In a small walking robot, this bracket joins a servo's two turning discs to the next link. The datum is the shaft axis, midway between the discs.

- Discs: 20 mm across, outer faces at ±25.5 mm along the shaft, each with four M2 threads on a 14 mm circle, in line with and square to the link. Screw heads up to 6.9 mm across sit at their centres and must stay reachable.
- Next bracket: a flat face 25.5 mm from the shaft axis, with four 2.2 mm holes on a 14 mm circle, at 45° to the link's sides. On two a robot, another servo's disc with M2 threads sits there instead.
- The servo and its lead turn inside: keep a radius of 20 mm free round the shaft.
- A cable bundle is tied on 17 mm from the axis.
- Load: 1.7 N m about the shaft, through one disc only; or 1.7 N m from the next bracket, about the axis square to shaft and link; or, where another servo's disc sits there, 1.7 N m about the link.
- Dry rooms; 4,800 a year.

Two discs and one flat face call for a U. I fold it from 1.5 mm aluminium 5052-H32, laser-cut, 51 mm inside and 20 wide like the discs.

The crossed load puts 1.7 / 0.0525 = 32 N on each cheek and bends the web with 0.69 N m at its bolts. Flat, the web would see 118 MPa. Lips along both edges, 5.2 mm deep over the web, bring that to 37 MPa. They leave a radius of 22 mm free. Torque about the shaft is worse, an estimated 90 MPa. Another servo's disc on the web pushes the cheeks sideways, with the same 32 N each, and twists each half of the web with 32 x 0.02475 = 0.8 N m, under half the torque about the shaft.

The lips stop short of the cheeks' bends, so that the folds don't run into each other. The cheeks are bent first.

Each cheek has an 8 mm centre hole, which lets a driver reach the disc's screw, four 2.2 mm holes for the disc and two more for a cable tie. The web repeats the 14 mm circle at 45°, so two yokes bolt together straight or crossed.

The model, in CadQuery:

```python
"""Yoke."""

from math import cos, radians, sin
import cadquery as cq

SHEET = 1.5
BEND = 2 * SHEET
M2_CLEAR = 2.2
HORN_CIRCLE = 14
HORN_FACE = 25.5
HORN_HOLES = [(HORN_CIRCLE / 2 * cos(radians(a)), HORN_CIRCLE / 2 * sin(radians(a))) for a in range(0, 360, 90)]
WEB_HOLES = [(HORN_CIRCLE / 2 * cos(radians(a)), HORN_CIRCLE / 2 * sin(radians(a))) for a in range(45, 360, 90)]
CENTRE_HOLE = 8
BRACKET_WIDTH = 20
LIP = 5.2
YOKE_REACH, YOKE_OUTSIDE = 25.5, HORN_FACE + SHEET
TIE_HOLES = [(17, -6), (17, 6)]


def channel(plane, start, outside, width):
    """A bent U of sheet from x = start to the web, with its legs' outer faces at +-outside."""
    bend_at, inside = YOKE_REACH - BEND, outside - SHEET
    return (
        cq.Workplane(plane)
        .moveTo(start, outside)
        .lineTo(bend_at, outside)
        .tangentArcPoint((YOKE_REACH, outside - BEND), relative=False)
        .lineTo(YOKE_REACH, BEND - outside)
        .tangentArcPoint((bend_at, -outside), relative=False)
        .lineTo(start, -outside)
        .lineTo(start, -inside)
        .lineTo(bend_at, -inside)
        .tangentArcPoint((YOKE_REACH - SHEET, BEND - outside), relative=False)
        .lineTo(YOKE_REACH - SHEET, outside - BEND)
        .tangentArcPoint((bend_at, inside), relative=False)
        .lineTo(start, inside)
        .close()
        .extrude(width / 2, both=True)
    )


half = BRACKET_WIDTH / 2
web_plane = cq.Workplane("YZ", origin=(YOKE_REACH, 0, 0))

# cheeks and web, the web narrowed between the cheeks' bends
yoke = (
    channel("XZ", 0, YOKE_OUTSIDE, BRACKET_WIDTH)
    .copyWorkplane(web_plane)
    .pushPoints([(-half + BEND / 2, 0), (half - BEND / 2, 0)])
    .rect(BEND, 2 * (YOKE_OUTSIDE - BEND))
    .cutBlind(-BEND)
)

# lips
lip_to = YOKE_OUTSIDE - BEND - SHEET
yoke = yoke.union(channel("XY", YOKE_REACH - LIP, half, 2 * lip_to))

# round ends of the cheeks
end = cq.Workplane("XY").workplane(offset=HORN_FACE).circle(half).extrude(SHEET)
yoke = yoke.union(end).union(end.mirror("XY"))

# holes in the cheeks, then in the web
yoke = (
    yoke.copyWorkplane(cq.Workplane("XY"))
    .circle(CENTRE_HOLE / 2)
    .pushPoints(HORN_HOLES + TIE_HOLES)
    .circle(M2_CLEAR / 2)
    .cutThruAll()
    .copyWorkplane(web_plane)
    .circle(CENTRE_HOLE / 2)
    .pushPoints(WEB_HOLES)
    .circle(M2_CLEAR / 2)
    .cutThruAll()
)

result = yoke
```
